Two hinges join the lid of a washable plastic box to its base. Each has a leaf on either shell; one design should serve both, turned over on the lid. 40,000 a year.

Millimetres from the hinge axis (x along it, y away from the box, z up, base side):
- Pin: 6 diameter, 75 long, knurled to 6.5 over its first 12; head 8 x 2.5. It is fast in one leaf and turns in the other.
- Shell: rim ends at y -9. Two screw bosses face down at z -20.5, at x -14.5 and 9.5, y -13.5, for 2.9 mm screws.
- Two buttresses at x -22.5 and 17.5 offer a face from y -10.0 at z -42 to y -10.7 at z -52.
- The lid stops at 114 degrees and rests there, with 0.85 N·m on each hinge.
- Runs dry; washed at 60 °C.

Acetal runs dry on steel and stands the wash, and 40,000 like pieces justify a mould with a slide from each end for the bore.

The leaf has two knuckles, about 20 mm long and 14.5 mm across, spaced so that a turned-over leaf meshes with 0.5 mm between them. They clear the rim by 1.75 mm. The 6.2 mm bore lets the plain pin turn but grips its 6.5 mm knurl. A recess 2 mm deep takes the head.

A foot 3.6 mm thick lies under the screw bosses. Two legs run down to z = -52 and press on the buttresses, so the screws do not take the lid's moment alone.

The stop is built in: two 3 mm heels behind the legs meet the other leaf at 114 degrees. They reach 23 mm from the axis, where 850 N·mm gives about 37 N, and they also stiffen the legs.

The part in OpenSCAD (millimetres):

```openscad
// Hinge leaf.

$fn = 96;

WALL = 3;
DRAFT = 0.6;
HIGH = 246;
COLLAR = 23;
AXIS_Z = HIGH + 2.5;
OPEN = 114;
KNUCKLE = 20;
KNUCKLE_D = 14.5;
END_PLAY = 0.5;
HEAD_D = 8;
HEAD_SINK = 2;
BORE = 6.2;
LEAF = 3.6;
LEAF_TOE = 20;
LEAF_FOOT = 35.5;
FOOT_X = -2.5;
HEEL = 23;
HEEL_X = [FOOT_X - KNUCKLE, FOOT_X + KNUCKLE];
LEG = 52;
LEG_X = 25;
LEG_LEAN = 3.8;
SEAT = HIGH + COLLAR - AXIS_Z;
SCREW_X = [FOOT_X - 12, FOOT_X + 12];
SCREW_Y = -13.5;
CLEAR_D = 3.2;
eps = 0.01;

function turned(p, angle) =
    [p[0] * cos(angle) - p[1] * sin(angle), p[0] * sin(angle) + p[1] * cos(angle)];

function both_sides(corners) =
    concat(corners, [for (i = [len(corners) - 1 : -1 : 0]) [-corners[i][0], corners[i][1]]]);

// A point on the front of a hinge leaf, or behind it, at a depth under the axis.
function leaf_face(depth, behind = 0) =
    [behind - KNUCKLE_D / 2 - depth * tan(LEG_LEAN), -depth];

SOLE = -SEAT - LEAF;
HEEL_FACE = [for (p = [leaf_face(0, LEAF), leaf_face(HEEL, LEAF)]) turned([p[0], -p[1]], -OPEN)];

// Corners (y, z), extruded along x.
module prism_x(corners, half = 300) {
    rotate([90, 0, 90])
        linear_extrude(2 * half, center = true)
            polygon(corners);
}

// Corners (x, z), extruded along y.
module prism_y(corners, half = 300) {
    rotate([90, 0, 0])
        linear_extrude(2 * half, center = true)
            polygon(corners);
}

// An upright plate at x that has its thickness at height z, and thins upward by angle a side (downward if negative).
module plate(corners, x, thickness, z, angle) {
    heights = [for (c = corners) c[1]];
    ends = [min(heights) - 1, max(heights) + 1];
    translate([x, 0, 0])
        intersection() {
            prism_x(corners);
            prism_y(both_sides([for (h = ends) [thickness / 2 - (h - z) * tan(angle), h]]));
        }
}

// Room for the other leaf's knuckles.
module leaf_gaps() {
    low = -KNUCKLE_D / 2 - 0.5;
    for (x = [-0.5, 1.5])
        plate([[-10, low], [10, low], [10, 10], [-10, 10]],
              x * KNUCKLE, KNUCKLE + END_PLAY, low, -DRAFT);
}

module between_legs() {
    plate([[-60, SOLE], [5, SOLE], [5, -2 * LEG], [-60, -2 * LEG]],
          FOOT_X, LEAF_FOOT, SOLE, DRAFT);
}

module legs() {
    difference() {
        intersection() {
            prism_x([leaf_face(0), leaf_face(LEG), leaf_face(LEG, LEAF), leaf_face(0, LEAF)]);
            prism_y(both_sides([[LEG_X, -LEG], [LEG_X + 1, SOLE], [2 * KNUCKLE - 1, 0]]));
        }
        between_legs();
    }
}

module foot() {
    plate([[-LEAF_TOE, SOLE], leaf_face(-SOLE, 1), leaf_face(SEAT, 1), [0.1 - LEAF_TOE, -SEAT]],
          FOOT_X, LEAF_FOOT, SOLE, DRAFT);
}

// heels, which brace the legs, and on which the other leaf stops when the lid is open
module heels() {
    tip = HEEL_FACE[1];
    for (x = HEEL_X)
        plate(concat(HEEL_FACE, [
                  [tip[0] - 0.1, tip[1] - 3],
                  leaf_face(LEG, LEAF + 1),
                  leaf_face(LEG, 1),
                  leaf_face(0, 2)
              ]),
              x, WALL, 0, -DRAFT);
}

module pin_hole() {
    translate([-2 * KNUCKLE - eps, 0, 0])
        rotate([0, 90, 0]) {
            cylinder(d = BORE, h = 4 * KNUCKLE + 2 * eps);
            cylinder(r = HEAD_D / 2 + 0.2, h = HEAD_SINK + eps);
        }
}

module screw_holes() {
    for (x = SCREW_X)
        translate([x, SCREW_Y, SOLE - eps])
            cylinder(d = CLEAR_D, h = LEAF + 2 * eps);
}

// The open lid pulls on the screws in its foot and presses its legs on the buttresses.
module leaf() {
    difference() {
        union() {
            difference() {
                union() {
                    legs();
                    foot();
                    rotate([0, 90, 0])
                        cylinder(d = KNUCKLE_D, h = 4 * KNUCKLE, center = true);
                }
                leaf_gaps();
            }
            heels();
        }
        pin_hole();
        screw_holes();
    }
}

leaf();
```
